A battery hatch under a tunnel robot must keep out splashes from a wet floor, and is opened for every battery change.

- The hull's opening runs from x −70 to 70 and y −106 to 116 mm, with 6 mm corners.
- The hatch plate behind the seal runs from x −84 to 84 and y −114 to 124.
- Three 12 mm collars hold hull and plate 2 mm apart beyond the seal's ends, over ears of the plate at x ±62, y −121 and at x 0, y 141. There are none at the screws.
- Six M4 screws pass through the joint at x ±78, y −90, 0 and 90.
- The seal must stay with the hull when the hatch comes off.
- Both faces are plain 2 mm aluminium sheet, so the seal must close without much force.
- 40 a year.

Thin sheet between screws 90 mm apart would bow under a hard rubber seal, so I use soft foam. A 3 mm sheet squeezed into the 2 mm gap gives up a third of its thickness, which takes up some waviness in both faces. The collars alone wouldn't hold that gap at the screws: the middle two are over 120 mm from the nearest collar, and an M4 screw turned to only 0.5 N m pulls with about 600 N, which would crush the foam there far past a third and bow the sheet. So the six screw holes are 8 mm wide, and each takes an aluminium spacer ring, 4.5 mm inside, 8 mm outside and 2 mm high, glued to the hull. One side of the foam is self-adhesive and stays on the hull.

The frame follows the opening inside and the plate outside. That makes it 14 mm wide along the sides, where the screws pass, and 8 mm at the ends, where there are none. Each 8 mm screw hole leaves 4 mm of foam between itself and the opening, so water that creeps into the joint round a screw still meets a seal; threadlocker closes the thread itself, which leads into the hull. Taking the screw out breaks that seal, so each screw needs fresh threadlocker every time the hatch is shut. The frame is cut in one piece, without joints at its corners.

The model, in build123d:

```python
"""Hatch gasket."""

from build123d import *

THIN = 2
BELLY = 166
FOAM, FOAM_GAP = 3, 2  # gaskets and pads of closed-cell foam are squeezed by a third
HATCH_OPENING, HATCH_RIM, HATCH_SCREWS = ((-70, 70), (-106, 116)), (14, 8), (78, 90)  # the gasket's width at the sides and at the ends
SPACER_OD = 8  # a metal ring round each screw, FOAM_GAP high, limits the squeeze
DOWN = (Align.CENTER, Align.CENTER, Align.MAX)
BOTH = (-1, 1)


def under(places, depth=0):
    """The same places, seen from the far side of a wall."""
    return [p * Location((0, 0, -depth), (180, 0, 0)) for p in places]


def outline(points):
    """A polygon; a third number rounds that corner."""
    area = sum(p[0] * q[1] - p[1] * q[0] for p, q in zip(points, points[1:] + points[:1]))
    with BuildSketch() as sketch:
        Polygon(*[p[:2] for p in (points if area > 0 else points[::-1])], align=None)
        for p in points:
            if len(p) > 2:
                fillet(sketch.vertices().sort_by_distance((p[0], p[1], 0))[0], p[2])
    return sketch.sketch


def pad(sketch, plane, amount, mode=Mode.ADD):
    """Extrudes a sketch from a plane, or from that height."""
    plane = plane if isinstance(plane, Plane) else Plane.XY.offset(plane)
    extrude(plane * sketch, amount, dir=plane.z_dir, mode=mode)


def drill(places, d, depth):
    with Locations(*places):
        Cylinder(d / 2, depth, align=DOWN, mode=Mode.SUBTRACT)


def rectangle(x, y, r):
    return outline([(x[0], y[0], r), (x[1], y[0], r), (x[1], y[1], r), (x[0], y[1], r)])


HATCH_TOP = BELLY - FOAM_GAP
hatch_screws = under([Location((i * HATCH_SCREWS[0], j * HATCH_SCREWS[1], HATCH_TOP)) for i in BOTH for j in (-1, 0, 1)], THIN)


def hatch_rim():
    return [(low - rim, high + rim) for (low, high), rim in zip(HATCH_OPENING, HATCH_RIM)]


with BuildPart() as gasket:
    pad(rectangle(*hatch_rim(), 8), BELLY, -FOAM)
    pad(rectangle(*HATCH_OPENING, 6), BELLY, -FOAM, Mode.SUBTRACT)
    drill(hatch_screws, SPACER_OD, THIN + FOAM)

result = gasket.part
```
